This cover closes the underside of a warehouse robot below its lift drive. It comes off when the drive belt is changed. Datum: the robot's vertical centre line and the underside of its floor plate, y forward.

- Through the opening must pass four 70 mm pulleys at (±180, ±180) and one at (0, −262). They turn 5 mm above the datum plane.
- Nothing may hang below that plane; the ground is 20 mm away.
- M3 threaded spacers hang from the structure above at (±180, ±100) and (±125, ±220). Their length can be chosen to suit.
- A camera on the centre line looks down at floor labels and needs 90 mm clear, closed against dust by a bonded window.
- It carries only its own weight. One fitter takes it off from below with hand tools.
- 300 a year.

Only 5 mm lies between the pulleys and the lowest allowed plane, so the hatch is a flat 3 mm sheet, which leaves 2 mm of running gap. In aluminium 5052 it weighs about 1.6 kg, which one person can hold up while starting the screws.

The outline follows the pulleys: 436 × 470 mm for the four at the corners, and a tongue 82 mm wide out to y −297.5 for the fifth. Laser cutting makes that shape, with its 20 mm corner radii, as easily as a rectangle, and leaves the rest of the floor whole.

The eight screw holes are countersunk from below in a jig, because a raised M3 head would take ground clearance. The camera looks through a 100 mm hole, and the window is bonded on the inside, around its rim.

CAD program (CadQuery, mm):

```python
"""Belt hatch."""

import cadquery as cq

FLOOR_EYE_D = 100
HATCH_X = 218
HATCH_Y = 235
HATCH_TONGUE = (41, -297.5)
HATCH_T = 3
HATCH_POSTS = [(sx * x, sy * y) for x, y in ((180, 100), (125, 220)) for sx in (-1, 1) for sy in (-1, 1)]
CLEAR = {3: 3.4, 4: 4.5, 5: 5.5, 6: 6.6, 8: 9}
COUNTERSINK = {3: 6.92, 5: 11.4, 8: 18.4}

half = [HATCH_TONGUE, (HATCH_TONGUE[0], -HATCH_Y), (HATCH_X, -HATCH_Y), (HATCH_X, HATCH_Y)]

hatch = (
    cq.Workplane("XY")
    .polyline(half + [(-x, y) for x, y in half[::-1]])
    .close()
    .extrude(HATCH_T)
    .edges("|Z")
    .fillet(20)
    .faces("<Z")
    .workplane(origin=(0, 0, 0))
    .hole(FLOOR_EYE_D)      # the floor camera's view
    .faces("<Z")
    .workplane(origin=(0, 0, 0))
    .pushPoints(HATCH_POSTS)
    .cskHole(CLEAR[3], COUNTERSINK[3], 90)
)

result = hatch
```
